The cook works the gas valve of an outdoor wok burner with this knob. Heights are from the round seat on the front panel, 58 mm across, that lies behind it. Two M4 screw heads, 8 mm across and 3.1 mm high, stand on the seat, 17.5 mm to either side of the spindle. The valve's spindle is 8 mm in diameter; from 12 mm up to its end at 28.5 mm it has one flat, 6.5 mm across. The knob is pushed in 3 mm and then turned through 180 degrees, with up to 1 N m. It must show its position against marks on a 37 mm radius, pointing away from the spindle's flat, and leave them visible, so it has to stay under 70 mm across. It should pull off for service with about 40 N and never fall off. The panel may reach 120 °C, and wet or greasy hands are normal. It may rise 40 mm from the seat. 4,000 a year.

Heat decides the material: ABS would soften at 120 °C, while PA6 with 30% glass keeps its shape, and a small mould pays at this number. The knob is 58 mm across, so 1 N m takes 17 N at each side of the rim. On a smooth skirt, greasy fingers, with friction of about 0.15, would have to squeeze with 115 N, and many hands can't pinch with more than about 70 N. So the skirt has 32 flutes, 1 mm deep, all round save for 20 degrees at each side of the index line. Their flanks rise at about 30 degrees, and there the same fingers can turn with 0.8 of their squeeze. If only a third of the squeeze bears on the flanks that drive, and the rest on smooth plastic, the mean is 0.37, and about 47 N is enough. The skirt is 27 mm long and sits 4 mm off the seat, which leaves 1 mm when pushed; the screw heads then stand 2.1 mm into its hollow.

It is a shell with 2.5 mm walls, 1.4 mm under the flutes, and 1 degree of draft, cored from behind. A 12 mm hub in the middle, tied to the outer wall by four thin webs, takes the spindle. Driving and holding are separate. The closed end of the hub slides on with 0.08 mm of play and drives on the flat, at about 45 MPa for 1 N m over 7 mm. Its mouth is slit into four jaws, and only their tips, 2.5 mm long, grip the spindle. A bought spring ring round the jaws keeps that grip when the plastic creeps. Behind the tips the bore is 0.22 mm wider at each side, and with a square step there the core would tear them as it draws. The bore therefore widens over a ramp 1 mm long, and the mould first draws the steel from round the hub, so that the jaws can spring off the pin while they are hot. The index line is a groove in the skirt, opposite the flat.

The part in FreeCAD (millimetres):

```python
"""Knob. z = 0 is its open rim, 4 mm off the seat, and +Z points away from the panel."""

import math

import FreeCAD as App
import Part
from FreeCAD import Vector

SPINDLE_D = 8
SPINDLE_FLAT = 6.5
KNOB_D = 58
KNOB_L = 27
KNOB_EDGE = 2.5
KNOB_WALL = 2.5
KNOB_DRAFT = 1
INDEX_W, INDEX_DEEP, INDEX_END = 4, 0.8, 3
FLUTE_DEEP, FLUTE_R, FLUTE_TURNS = 1, 2, range(25, 336, 10)  # for greasy fingers; 20 degrees stay clear at each side of the index line
HUB_D, HUB_Z, HUB_PLAY, WEB_T = 12, 9, 0.08, 1.4
JAW_L, JAW_SLIT, JAW_LAND, JAW_GRIP = 9, 1.6, 2.5, 0.04  # only the tips of four jaws grip the spindle; the hub's closed end slides on and drives it
JAW_RAMP = 1  # behind the tips; the jaws spring off the mould's pin here, once the steel round the hub is drawn

ORIGIN = Vector(0, 0, 0)
Z_AXIS = Vector(0, 0, 1)


def slope(angle):
    return math.tan(math.radians(angle))


def cone(radius, height, draft, z=0):
    top = radius - height * slope(draft)
    return Part.makeCone(radius, top, height, Vector(0, 0, z))


def fillet_top(shape, radius):
    edge = max(shape.Edges, key=lambda e: e.CenterOfMass.z)
    return shape.makeFillet(radius, [edge])


def rectangle(length, width, z):
    x, y = length / 2, width / 2
    return Part.makePolygon(
        [Vector(-x, -y, z), Vector(x, -y, z), Vector(x, y, z), Vector(-x, y, z), Vector(-x, -y, z)]
    )


def cross(length, width, height, draft, z):
    """Two drafted bars, crossed on the diagonals."""
    narrower = 2 * height * slope(draft)
    low = rectangle(length, width, z)
    high = rectangle(length - narrower, width - narrower, z + height)
    bar = Part.makeLoft([low, high], True, True)
    return bar.rotated(ORIGIN, Z_AXIS, 45).fuse(bar.rotated(ORIGIN, Z_AXIS, -45))


def spindle_section(z, grip=0):
    radius = SPINDLE_D / 2 - grip
    flat = SPINDLE_D / 2 - SPINDLE_FLAT + grip
    x = math.sqrt(radius**2 - flat**2)
    left, right = Vector(-x, flat, z), Vector(x, flat, z)
    return Part.Wire(
        [
            Part.LineSegment(left, right).toShape(),
            Part.Arc(right, Vector(0, radius, z), left).toShape(),
        ]
    )


def index_section(wider, z):
    """A square across the knob's side, with its two inner corners rounded."""
    x = INDEX_W / 2 + wider
    radius = INDEX_DEEP + wider
    corner_x, corner_y = INDEX_W / 2 - INDEX_DEEP, KNOB_D / 2
    outer_y = KNOB_D / 2 + INDEX_W
    middle = radius * math.sqrt(0.5)

    a = Vector(-x, outer_y, z)
    b = Vector(-x, corner_y, z)
    c = Vector(-corner_x, corner_y - radius, z)
    d = Vector(corner_x, corner_y - radius, z)
    e = Vector(x, corner_y, z)
    f = Vector(x, outer_y, z)
    return Part.Wire(
        [
            Part.LineSegment(a, b).toShape(),
            Part.Arc(b, Vector(-corner_x - middle, corner_y - middle, z), c).toShape(),
            Part.LineSegment(c, d).toShape(),
            Part.Arc(d, Vector(corner_x + middle, corner_y - middle, z), e).toShape(),
            Part.LineSegment(e, f).toShape(),
            Part.LineSegment(f, a).toShape(),
        ]
    )


def knob_outside():
    knob = fillet_top(cone(KNOB_D / 2, KNOB_L, KNOB_DRAFT), KNOB_EDGE)
    # index line
    wider = KNOB_L * slope(1.5 * KNOB_DRAFT)
    low = index_section(0, INDEX_END)
    high = index_section(wider, INDEX_END + KNOB_L)
    knob = knob.cut(Part.makeLoft([low, high], True, True))
    # flutes, which widen toward the face so that the mould can draw
    flute = cone(FLUTE_R, KNOB_L, -1.5 * KNOB_DRAFT, INDEX_END)
    flute = flute.translated(Vector(0, KNOB_D / 2 - FLUTE_DEEP + FLUTE_R, 0))
    for turn in FLUTE_TURNS:
        knob = knob.cut(flute.rotated(ORIGIN, Z_AXIS, turn))
    return knob


def knob_inside():
    """The room behind the face, round a slit hub with four webs."""
    inside, deep, draft = KNOB_D / 2 - KNOB_WALL, KNOB_L - KNOB_WALL, 0.8 * KNOB_DRAFT
    room = fillet_top(cone(inside, deep, KNOB_DRAFT), 1)
    room = room.rotated(ORIGIN, Z_AXIS, 45)  # puts the seam of the fillet inside a web
    hub = cone(HUB_D / 2, deep - HUB_Z, -draft, HUB_Z)
    webs = cross(KNOB_D, WEB_T, deep - HUB_Z - JAW_L, -draft, HUB_Z + JAW_L)
    slits = cross(HUB_D + 1, JAW_SLIT, JAW_L - 0.5, draft, HUB_Z)

    bore_l = deep - HUB_Z - JAW_LAND - JAW_RAMP
    ramp = spindle_section(HUB_Z + JAW_LAND, JAW_GRIP)
    mouth = spindle_section(
        HUB_Z + JAW_LAND + JAW_RAMP,
        -HUB_PLAY - bore_l * slope(KNOB_DRAFT / 2),
    )
    end = spindle_section(deep, -HUB_PLAY)
    bore = Part.makeLoft([ramp, mouth, end], True, True)
    land = Part.Face(spindle_section(HUB_Z, JAW_GRIP)).extrude(Vector(0, 0, JAW_LAND))

    return room.cut(hub).cut(webs).fuse(slits).fuse(bore).fuse(land)


result = knob_outside().cut(knob_inside())
Part.show(result)
```
